This half closes the inboard side of a mower's oil-filled track gearbox; measured from the joint face and the half shaft's axis, with the motor's axis at x = 115.5 mm, the other half's rim follows arcs of 62 and 58 mm about those axes, with M6 holes at 65 mm radius, ±105° and ±146°, and at (48, ±66), (105, ±64) and (160.5, ±45), and 6 mm dowels at (16, 64) and (176.5, 0). It holds a 6205 bearing, 35 to 50 mm deep, that floats 2 mm either way under 4 kN, and at x = 63 a 6202, 32 to 43 mm deep, under 2.4 kN; a 104.8 mm gear turns 11 mm into it, and a 5 mm spacer ring seats at 57 mm, under an 80 mm flange whose six M6 screws pass through it on a 66 mm circle. One design serves both sides of the machine, so either long edge may be the lower; it needs a drain and a breather, 600 a year.

The shape is a deep shell with bearing seats, and 600 a year suits sand casting in A356 rather than a die. Walls are 4.5 mm with 2° of draft, which leaves 1.7 mm round the large gear. The 6205's bore is cut right through at 52 mm, so the bearing can float. The 6202 sits in a blind seat, with a 26 mm relief behind it that keeps the casting off its inner ring. Screw lugs 12 mm high run into the wall, and a rib climbs the barrel from each of the four lugs there, where the bearing load is highest. The flange face has six threads 14 mm deep. Two equal M10 bosses stand 32 mm either side of the centre line; whichever is lower takes the drain plug and the other the breather. The dowel holes are bored to grip.

The part in CadQuery (millimetres):

```python
"""Gear housing cover."""

from math import acos, atan2, cos, degrees, dist, radians, sin, sqrt, tan
import cadquery as cq

SIDES = (-1, 1)
PITCH = {3: 0.5, 4: 0.7, 5: 0.8, 6: 1, 8: 1.25, 10: 1.5, 12: 1.75, 16: 2}
LEAD_IN = 0.8
CLEAR = {4: 4.5, 5: 5.5, 6: 6.6, 8: 9, 10: 11, 12: 13.5, 16: 17.5}
B6202 = (15, 35, 11, 21.4)
B6205 = (25, 52, 15, 33.6)
MODULE_2, PINION_2, WHEEL_2 = 2, 12, 51
MODULE_1, PINION_1, WHEEL_1 = 1, 12, 93
COUNTER_U = MODULE_2 * (PINION_2 + WHEEL_2) / 2
MOTOR_U = COUNTER_U + MODULE_1 * (PINION_1 + WHEEL_1) / 2
CASE_R, CASE_BARREL, CASE_NECK, CASE_L = 59, 18, 48, 57
CASE_END_R, CASE_WALL, CASE_DEPTH, CASE_STEP, CASE_PAD = 55, 4.5, 32, 22, 49
CASE_LUG_R, CASE_LUG_H, CASE_LIP, DRAFT = 7, 12, 3, 2
CASE_BOLT_R, CASE_BOLT_ANGLES, CASE_RIB = CASE_R + 6, (105, 146, -146, -105), 32
CASE_BOLTS = [
    *((CASE_BOLT_R * cos(radians(a)), CASE_BOLT_R * sin(radians(a))) for a in CASE_BOLT_ANGLES),
    *((x, s * y) for x, y in ((48, 66), (105, 64), (MOTOR_U + 45, 45)) for s in SIDES),
]
CASE_DOWELS, DOWEL_HOLE = [(16, 64), (MOTOR_U + CASE_END_R + 6, 0)], 5.98  # tight in the cover
CASE_PLUGS, CASE_PLUG_H = [(112, -32), (112, 32)], 45
FLANGE_D = 80
FLANGE_PCD = 66
FLANGE_BOLTS = [(FLANGE_PCD / 2 * cos(radians(a)), FLANGE_PCD / 2 * sin(radians(a))) for a in range(30, 360, 60)]
FLANGE_TAP = 14
SEAT_THROAT = 45
COUNTER_RELIEF = 26
COUNTER_SEAT = CASE_DEPTH + B6202[2] + 0.3
SLOPE = tan(radians(DRAFT))


def polar(r, angle, centre=(0, 0)):
    return centre[0] + r * cos(radians(angle)), centre[1] + r * sin(radians(angle))


def wrap_angles(circles):
    """Where a band that runs counterclockwise round circles (x, y, r) meets and leaves each."""
    leave = [
        degrees(atan2(b[1] - a[1], b[0] - a[0]) - acos((a[2] - b[2]) / dist(a[:2], b[:2])))
        for a, b in zip(circles, [*circles[1:], circles[0]])
    ]
    return [(leave[k - 1], leave[k - 1] + (leave[k] - leave[k - 1]) % 360) for k in range(len(circles))]


def band_outline(circles, z, grow=0):
    """The outline of a band round circles (x, y, r)."""
    band = cq.Workplane("XY", origin=(0, 0, z))
    for k, ((x, y, r), (on, off)) in enumerate(zip(circles, wrap_angles(circles))):
        start, middle, end = (polar(r + grow, a, (x, y)) for a in (on, (on + off) / 2, off))
        band = band.lineTo(*start) if k else band.moveTo(*start)
        band = band.threePointArc(middle, end)
    return band.close().val()


def drafted(circles, height, grow=0):
    """A band round circles (x, y, r), raised from z = 0 with draft."""
    lower, upper = band_outline(circles, 0, grow), band_outline(circles, height, grow - height * SLOPE)
    return cq.Workplane(obj=cq.Solid.makeLoft([lower, upper], True))


def rounded(w, h, r, x, z):
    """The outline of a rectangle with rounded corners."""
    i, j, k = w / 2, h / 2, r * (1 - sqrt(0.5))
    return (
        cq.Workplane("XY", origin=(x, 0, z))
        .moveTo(-i, r - j)
        .threePointArc((k - i, k - j), (r - i, -j))
        .lineTo(i - r, -j)
        .threePointArc((i - k, k - j), (i, r - j))
        .lineTo(i, j - r)
        .threePointArc((i - k, j - k), (i - r, j))
        .lineTo(r - i, j)
        .threePointArc((k - i, j - k), (-i, j - r))
        .close()
        .val()
    )


def turn(*profile, x=0):
    """Revolves a profile of (radius, z) about z."""
    return cq.Workplane("XZ", origin=(x, 0, 0)).polyline(profile).close().revolve(360, (0, 0, 0), (0, 1, 0))


def cone(x, y, r, z0, z1):
    return cq.Solid.makeCone(r, r - (z1 - z0) * SLOPE, z1 - z0, cq.Vector(x, y, z0))


def pegs(points, d, height):
    return cq.Workplane("XY").pushPoints(points).circle(d / 2).extrude(height)


def core_drill(d):
    return round(d - PITCH[d] + 0.01, 1)


def drill_depth(d, depth):
    """To the point of the 140 degree core drill under a thread of that depth."""
    return round(depth + 2 * PITCH[d] + core_drill(d) / 2 * tan(radians(20)), 1)


def tapped(d, depth):
    """A blind metric thread down from z = 0."""
    r, point = core_drill(d) / 2, drill_depth(d, depth)
    return turn((0, 0), (d / 2, 0), (d / 2, -depth), (r, -depth), (r, r * tan(radians(20)) - point), (0, -point))


def seat(d, floor, mouth, x=0):
    """A bore with a lead-in at its mouth."""
    lead = LEAD_IN if mouth > floor else -LEAD_IN
    return turn((0, floor), (d / 2, floor), (d / 2, mouth - lead), (d / 2 + LEAD_IN, mouth), (0, mouth), x=x)


def case_shoulder(inset):
    """What is cut from the rear of the housing to leave a cone about the axle; inset is the wall, for the room inside."""
    r, top, neck, far = CASE_R - inset, CASE_DEPTH + CASE_WALL - inset, FLANGE_D / 2 - inset, 2 * CASE_R
    knee = CASE_BARREL - inset / 2
    corner = (neck + 0.3, CASE_NECK - inset / 2)
    profile = (
        cq.Sketch()
        .polygon([(far, knee - 4), (r + 2, knee - 4), corner, (neck, CASE_L), (far, CASE_L), (far, knee - 4)])
        .vertices(cq.selectors.NearestToPointSelector((*corner, 0)))
        .fillet(8)
    )
    kept = (
        cq.Workplane("XZ")
        .polyline([(CASE_STEP + inset, 0), (far, 0), (far, top), (CASE_STEP + inset + 3, top)])
        .close()
        .extrude(far, both=True)
    )
    return cq.Workplane("XZ").placeSketch(profile).revolve(360, (0, 0, 0), (0, 1, 0)).cut(kept)


CASE_HULL = [(0, 0, CASE_R), (MOTOR_U, 0, CASE_END_R)]


def case_room():
    return drafted(CASE_HULL, CASE_DEPTH, -CASE_WALL).faces(">Z").edges().fillet(3).cut(case_shoulder(CASE_WALL))


def case_shell():
    """A half of the gear housing as it is moulded, open toward -z."""
    roof = CASE_DEPTH + CASE_WALL
    shell = (
        drafted(CASE_HULL, roof)
        .faces(">Z")
        .edges()
        .fillet(6)
        .union(cq.Workplane("XY", origin=(0, 0, roof)).circle(CASE_R - 9).extrude(CASE_L - roof))
        .cut(case_shoulder(0))
        .union(drafted(CASE_HULL, 4, CASE_LIP))
        .union(cone(COUNTER_U, 0, 25, CASE_DEPTH, CASE_PAD - 1))
    )
    for x, y in CASE_PLUGS:
        shell = shell.union(cone(x, y, 11, CASE_DEPTH, CASE_PLUG_H))
    for x, y in CASE_BOLTS + CASE_DOWELS:  # each lug runs into the wall
        inward = degrees(atan2(-y, min(max(x, 0), MOTOR_U) - x))
        lug = [(x, y, CASE_LUG_R), (*polar(12, inward, (x, y)), CASE_LUG_R + 1)]
        shell = shell.union(drafted(lug, CASE_LUG_H))
    rib = cq.Workplane(
        obj=cq.Solid.makeLoft(
            [rounded(14, 14, 3, CASE_R - 7.7, CASE_LUG_H - 1), rounded(10, 5, 2, CASE_R - 8, CASE_RIB)], True
        )
    )
    for a in CASE_BOLT_ANGLES:  # a rib runs out from each lug on the barrel
        shell = shell.union(rib.rotate((0, 0, 0), (0, 0, 1), a))
    return shell.cut(case_room())


half = (
    case_shell()
    # The cover is bored right through: the inner bearing floats in it.
    .cut(seat(B6205[1], CASE_DEPTH - 1, CASE_L))
    .cut(pegs([(0, 0)], SEAT_THROAT, CASE_L))
    .cut(pegs(CASE_BOLTS, CLEAR[6], CASE_LUG_H))
    .cut(seat(B6202[1], COUNTER_SEAT, CASE_DEPTH, COUNTER_U))
    .cut(pegs([(COUNTER_U, 0)], COUNTER_RELIEF, COUNTER_SEAT + 0.7))
    .cut(pegs(CASE_DOWELS, DOWEL_HOLE, CASE_LUG_H))
)
for x, y in FLANGE_BOLTS:
    half = half.cut(tapped(6, FLANGE_TAP).translate((x, y, CASE_L)))
half = half.cut(pegs(CASE_PLUGS, 10, CASE_PLUG_H))

result = half
```
